The cover closes the electronics bay in the nose of a spraying drone. Datum: x forward from the drone's middle, y left, z up from the ground. Both sides are alike.

- Bay wall, half outline (x, y): (112, 177.8), (152, 177.8), (185, 198), (261.7, 173), (248, 128), (248, 84), (265.5, 66.2). The cover's rim lies at z 531.5, over a foam seal 2.3 mm thick when seated.
- M3 bosses, tops at z 531.5: (132, ±181.7) and (251.9, ±99.4).
- Three arm roots with 44 mm collars cross the wall: one along x at y 0, z 532, two toward (228, ±208, 532), 71.8° from x, rising 3.5°. Ahead of the wall the nose root is 50 mm across, from x 267 to 308.
- Beams enter at x 112, y 144 to 174, top at z 540.
- Two antennas, 34 mm across, with M12 studs 10 mm long, seat at (202, ±166, 611).
- Shield the nose root from above to x 300; keep its opening out of the bay.
- Cables reach z 580. Rotor blades sweep ahead of x 280 above z 585.
- Spray, sun, hosing. 10,000 a year.

This is a large, light shell that must seal on an uneven rim, so I mould it in PC-ABS with a 2.4 mm wall. Its sides lean inward toward the top, and it leaves the mould along z.

Four ears, 3 mm thick, land on the metal bosses. They set the foam's squeeze, however hard the screws are tightened. Round notches of 48.6 mm over the collars and openings 2.3 mm clear of the beams leave the same gap for the foam there.

The front runs on as a hood over the nose root, to x 304 at the rim. A 2 mm bulkhead at the bay wall shuts the hood off, so water under it does not reach the boards.

The main roof is at z 596. Two hollow towers rise beside it to z 611 for the antennas, about 40 mm across at the top, with 12.3 mm holes. The wall there plus a 4 mm nut takes 6.4 mm of the 10 mm stud. These holes open into the bay, and a nut alone would let spray and hose water in along the stud, so I have each antenna's foot bedded in silicone sealant. It is the neutral-cure kind, as the acetic kind can craze PC-ABS. It must cure before the drone is hosed, and be cut and renewed when an antenna is changed. The roof also has a raised panel with five low ribs. The step round this panel leans 30° from upright, so its inside stands 2.8 mm in from its outside, measured level, to leave 2.4 mm of wall; 1.4 mm would leave only 1.2 mm. The rear wall is much steeper than the sides, and the insets that suit them would thin it to 1.5 mm at the roof. Its inside therefore lies up to 1 mm further forward, which keeps 2.4 mm there too.

The model, in build123d:

```python
"""Front cover."""

import math
from collections import namedtuple
from functools import cache
from build123d import *

DRAFT = 1.0
RIB_DRAFT = 0.6
Arm = namedtuple("Arm", "name hinge yaw rise roll saddle_roll length hand blade_angle")
LONG_ARM, SHORT_ARM, ARM_Z, ARM_RISE = 664, 412, 532, 3.5
FRONT_X, FRONT_Y, FRONT_YAW = 228, 208, 71.8
REAR_X, REAR_Y, REAR_Z, REAR_YAW, REAR_DROOP = -205, 216, 450, 110.3, 4
NOSE_X, TAIL_X = 288, -263
ARMS = [
    Arm("nose", (NOSE_X, 0, ARM_Z), 0, 0, -90, 0, SHORT_ARM, -1, 78),
    Arm("front left", (FRONT_X, FRONT_Y, ARM_Z), FRONT_YAW, ARM_RISE, 0, 0, LONG_ARM, 1, 70),
    Arm("rear left", (REAR_X, REAR_Y, REAR_Z), REAR_YAW, ARM_RISE, 180 + REAR_DROOP, 180 + REAR_DROOP, LONG_ARM, -1, 20),
    Arm("tail", (TAIL_X, 0, ARM_Z), 180, 0, -90, 0, SHORT_ARM, 1, 152),
    Arm("rear right", (REAR_X, -REAR_Y, REAR_Z), -REAR_YAW, ARM_RISE, -REAR_DROOP, 180 - REAR_DROOP, LONG_ARM, -1, 95),
    Arm("front right", (FRONT_X, -FRONT_Y, ARM_Z), -FRONT_YAW, ARM_RISE, 180, 0, LONG_ARM, 1, 60),
]
FRONT_ARMS = [a for a in ARMS if a.hinge[0] > 0]
BACK_X = -21
SHOULDER_X = 20
CLEVIS_R = 25
COLLAR_D = 44
DECK_Z = 491.5
DECK_TOP = 495
BEAM_IN = 144
BEAM_OUT = 174
BEAM_H = 45
BEAM_TOP = DECK_TOP + BEAM_H
SIDE_Y = BEAM_OUT + 3.8
NOSE_WALL = 112
FRONT_PLAN = [(NOSE_WALL, SIDE_Y), (152, SIDE_Y), (185, 198), (261.7, 173), (248, 128), (248, 84), (265.5, 66.2)]
LUG_OFFSET = 3.9
LUG_HALF = 5.2
COVER_WALL = 2.4
COVER_EAR = 3
FRONT_COVER_TOP = 596
GNSS_AT = [(202, -166), (202, 166)]
GNSS_Z = 611
GNSS_D = 34
RIM_Z = ARM_Z - 0.5
SEAM_GAP = 2.3
SEAM_WIDTH = 4.2
WALL_TOP = RIM_Z - SEAM_GAP


def tan(degrees):
    return math.tan(math.radians(degrees))


def box_plan(x0, x1, y0, y1):
    return [(x0, y0), (x1, y0), (x1, y1), (x0, y1)]


def both_sides(half):
    """A plan from its left half."""
    return [*half, *((p[0], -p[1], *p[2:]) for p in reversed(half))]


def outline(points, r=0.0, inset=0.0, z=0.0):
    """A face from corners (x, y) or (x, y, radius), moved in by inset."""
    corners = [Vector(p[0], p[1], z) for p in points]
    turn = math.copysign(1, sum(a.X * b.Y - b.X * a.Y for a, b in zip(corners, corners[1:] + corners[:1])))
    bends = []
    for k, p in enumerate(corners):
        into, away = (p - corners[k - 1]).normalized(), (corners[(k + 1) % len(corners)] - p).normalized()
        sweep = math.atan2(into.cross(away).Z, into.dot(away))
        p += Vector(-(into + away).Y, (into + away).X) * (turn * inset / (1 + into.dot(away)))
        radius = points[k][2] if len(points[k]) > 2 else r
        radius = radius and max(radius - inset * turn * math.copysign(1, sweep), 0.3)
        reach = radius * math.tan(abs(sweep) / 2)
        bends.append((p - into * reach, p + (away - into).normalized() * (radius / math.cos(sweep / 2) - radius), p + away * reach) if radius else (p, None, p))
    edges = []
    for (start, middle, end), following in zip(bends, bends[1:] + bends[:1]):
        if middle is not None:
            edges.append(Edge.make_three_point_arc(start, middle, end))
        if (following[0] - end).length > 1e-5:
            edges.append(Edge.make_line(end, following[0]))
    return Face(Wire(edges))


def tiers(levels, r=0.0, inset=0.0):
    """A solid through levels (z, plan) or (z, plan, inset)."""
    body = Solid.make_loft([outline(level[1], r, inset + sum(level[2:]), level[0]).outer_wire() for level in levels], ruled=True)
    flat = lambda face: face.geom_type == GeomType.BSPLINE and face.is_planar
    return Solid(Shell([Face(Wire.make_polygon([e @ 0 for e in face.outer_wire().order_edges()])) if flat(face) else face for face in body.faces()]))


def prism(plan, z0, z1, r=0.0, draft=DRAFT, inset=0.0):
    """A plan carried from z0 to z1, narrowing by its draft."""
    if not draft:
        return Solid.extrude(outline(plan, r, inset, z0), (0, 0, z1 - z0))
    return tiers([(z0, plan), (z1, plan, abs(z1 - z0) * tan(draft))], r, inset)


def pad(plan, z0, z1, r=0.0, draft=DRAFT, inset=0.0, on=Plane.XY, mode=Mode.ADD):
    add(on * prism(plan, z0, z1, r, draft, inset), mode=mode)


def rod(a, b, d, d_end=None):
    a, b = Vector(a), Vector(b)
    axis, length = Plane(a, z_dir=b - a), (b - a).length
    return Solid.make_cylinder(d / 2, length, axis) if d_end in (None, d) else Solid.make_cone(d / 2, d_end / 2, length, axis)


def bosses(spots, d, z0, z1, draft=DRAFT, on=Plane.XY, mode=Mode.ADD):
    add([on * rod((x, y, z0), (x, y, z1), d, d - 2 * abs(z1 - z0) * tan(draft)) for x, y in spots], mode=mode)


def holes(spots, d, z0, z1, draft=0.0, on=Plane.XY):
    bosses(spots, d, z0, z1, draft, on, Mode.SUBTRACT)


def strip(a, b, width):
    """The plan of a rib from a to b."""
    side = Vector(a[1] - b[1], b[0] - a[0]).normalized() * (width / 2)
    return [(p[0] + s * side.X, p[1] + s * side.Y) for p, s in ((a, -1), (b, -1), (b, 1), (a, 1))]


def ribs(lines, width, z0, z1, draft=RIB_DRAFT):
    add([prism(strip(a, b, width), z0, z1, draft=draft) for a, b in lines])


def point(frame, x, y=0.0, z=0.0):
    return tuple((frame * Pos(x, y, z)).position)


def boom_frame(arm):
    return Pos(arm.hinge) * Rot(0, 0, arm.yaw) * Rot(0, -arm.rise, 0)


def hangs(arm):
    """Whether the arm's root is clamped under the deck."""
    return arm.hinge[2] < DECK_Z


def root_notch(arm, side, d, reach=(BACK_X - 9, BACK_X + 2)):
    """The way of an arm's root through a wall, open upward (side 1) or downward."""
    with BuildPart() as notch:
        add(rod((reach[0], 0, 0), (reach[1], 0, 0), d))
        pad(box_plan(reach[0] + 0.2, reach[1] - 0.2, -d / 2 - 0.1, d / 2 + 0.1), -side * 2, side * 8, draft=-DRAFT)
    return boom_frame(arm) * notch.part


def lug_frames(plan, sites):
    """Places of a cover's screws, each so far along a side of the plan; X looks outward."""
    frames = []
    for side, share in sites:
        a, b = Vector(plan[side]), Vector(plan[side + 1])
        outward = (b - a).normalized().cross(Vector(0, 0, -math.copysign(1, a.X)))
        at, angle = a + (b - a) * share + outward * LUG_OFFSET, math.degrees(math.atan2(outward.Y, outward.X))
        frames += [Pos(at.X, s * at.Y) * Rot(0, 0, s * angle) for s in (-1, 1)]
    return frames


def screw_spots(frames):
    return [point(frame, 0)[:2] for frame in frames]


FRONT_LUGS = lug_frames(FRONT_PLAN, [(0, 0.5), (4, 0.65)])
# levels: (z, left half of the plan); inside: how far the inside lies (below, within) each level, and how much further at the steep rear wall, in wall thicknesses
Cover = namedtuple("Cover", "levels inside")
FRONT_RIM = [*FRONT_PLAN[:-1], (304, 27)]
FRONT_COVER = Cover([(RIM_Z, FRONT_RIM),
                     (560, [(112.6, 177.2), (152, 177.2), (185, 197.2), (260.7, 172.5), (247.2, 128), (247.2, 83.5), (302, 22)]),
                     (585, [(114, 160), (150, 164), (186, 182), (242, 164.5), (234, 124), (235, 76), (262, 18)]),
                     (FRONT_COVER_TOP, [(118, 128), (150, 132), (182, 138), (217, 130), (217, 108), (220, 66), (236, 14)])], [(0, 1, 0), (0.4, 1, 0), (0.8, 0.7, 0.26), (1, 0.3, 0.41)])
HATCH = [(124, 62), (186, 62), (212, 36)]


def cover_body(cover, wall=0.0):
    """The cover's outer body, or the room inside it."""
    down = math.copysign(1, cover.levels[0][0] - cover.levels[1][0])
    levels = [(z + down * wall * below, both_sides([(plan[0][0] + wall * rear, plan[0][1]), *plan[1:]]), wall * within)
              for (z, plan), (below, within, rear) in zip(cover.levels, cover.inside)]
    return tiers(levels, 6)


def cover_ears(frames, rim, side):
    ear = [(-LUG_OFFSET - 1.1, -LUG_HALF, 0), (4.4, -LUG_HALF, 3), (4.4, LUG_HALF, 3), (-LUG_OFFSET - 1.1, LUG_HALF, 0)]
    add([frame * prism(ear, rim, rim + side * COVER_EAR) for frame in frames])
    holes(screw_spots(frames), 3.4, rim, rim + side * COVER_EAR)


def bulkhead(room, x):
    """Shuts the bay off from the hood over the nose or tail root."""
    return room & prism(box_plan(x, x - math.copysign(COVER_WALL - 0.4, x), -90, 90), RIM_Z, FRONT_COVER_TOP, draft=-RIB_DRAFT)


def front_cover_room(wall):
    with BuildPart() as room:
        add(cover_body(FRONT_COVER, wall))
        bosses(GNSS_AT, GNSS_D + 11 - 2 * wall, 562, GNSS_Z - wall, 3)
        pad(both_sides(HATCH), FRONT_COVER_TOP - 4, FRONT_COVER_TOP + 4 - wall, 12, 30, wall / math.cos(math.radians(30)) - 2)  # the sloping step keeps the full wall
    return room.part


def beam_ways(wall_x, room):
    half = SEAM_WIDTH - 0.3 if room else 6
    return [prism(box_plan(wall_x - half, wall_x + half, s * (BEAM_IN - room), s * (BEAM_OUT + room)), BEAM_TOP + room, WALL_TOP - 1, draft=-RIB_DRAFT * bool(room)) for s in (-1, 1)]


def cover_notches(arms, wall_x):
    """Ways for the arm roots and the beams, with the gasket over them."""
    cuts = [root_notch(arm, -1, COLLAR_D + 2 * SEAM_GAP) for arm in arms if not hangs(arm)] + [root_notch(arm, -1, 2 * CLEVIS_R + 1, (4, SHOULDER_X)) for arm in arms if not arm.hinge[1]]
    return cuts + beam_ways(wall_x, SEAM_GAP)


@cache
def make_front_cover():
    with BuildPart() as cover:
        add(front_cover_room(0))
        cover_ears(FRONT_LUGS, RIM_Z, 1)
        ribs([((132, y), (188, y)) for y in (-36, -18, 0, 18, 36)], 4, FRONT_COVER_TOP + 3.5, FRONT_COVER_TOP + 5.2, 20)
        add(front_cover_room(COVER_WALL), mode=Mode.SUBTRACT)
        add(bulkhead(cover_body(FRONT_COVER, COVER_WALL / 2), FRONT_PLAN[-1][0]))
        add(cover_notches(FRONT_ARMS, NOSE_WALL), mode=Mode.SUBTRACT)
        holes(GNSS_AT, 12.3, GNSS_Z - 3, GNSS_Z)  # sealed by the antennas' feet, bedded in neutral-cure silicone
    return cover.part


result = make_front_cover()
```
